Eight suction cups hold the glass on a lifting frame, each on a short arm that stands out square from the side of a 40 mm square steel rail. The arm holds a guide sleeve, 24.9 mm outside, whose axis is 130 mm from the rail's side and square to the frame; the glass lies 101 mm in front of the arm's middle. If half the cups fail, each of the rest carries 740 N, either straight off the glass or along it in any direction; the frame works outdoors, and 1,200 arms are needed a year.

A load along the glass twists or bends the arm through its 101 mm offset, so I want a closed section, and matching the rail's 40 mm keeps the welds flush. The arm is S235 hollow section, 40 × 40 × 3 mm, sawn to 160 mm.

A pull off the glass makes 740 N × 130 mm = 96 N m at the rail, about 20 MPa. The sleeve's hole is the weaker place. It is drilled 25 mm through both walls, so the sleeve is held at two points 40 mm apart before it is welded. There the offset load makes 75 N m, and the two side walls alone would carry it at under 50 MPa.

The arm runs 30 mm past the hole's centre. That leaves metal around the sleeve and room for a plug in the open end.

The model, in OpenSCAD:

```openscad
// Cup arm.

$fn = 96;

TUBE = 40;
TUBE_WALL = 3;
RAIL_X = 225;
ARM_END = 405;
CUP_X = 375;
SLEEVE_D = 25;

ARM_START = RAIL_X + TUBE / 2;
w = TUBE;
h = TUBE;
wall = TUBE_WALL;
length = ARM_END - ARM_START;
bores = [[SLEEVE_D, 0, CUP_X - ARM_START]];  // diameter, y, z

module rounded_rectangle(w, h, r) {
    offset(r = r)
        square([w - 2 * r, h - 2 * r], center = true);
}

difference() {
    linear_extrude(height = length)
        difference() {
            rounded_rectangle(w, h, 2 * wall);
            rounded_rectangle(w - 2 * wall, h - 2 * wall, wall);
        }
    for (b = bores)
        translate([0, b[1], b[2]])
            rotate([0, 90, 0])
                cylinder(d = b[0], h = 2 * w, center = true);
}
```
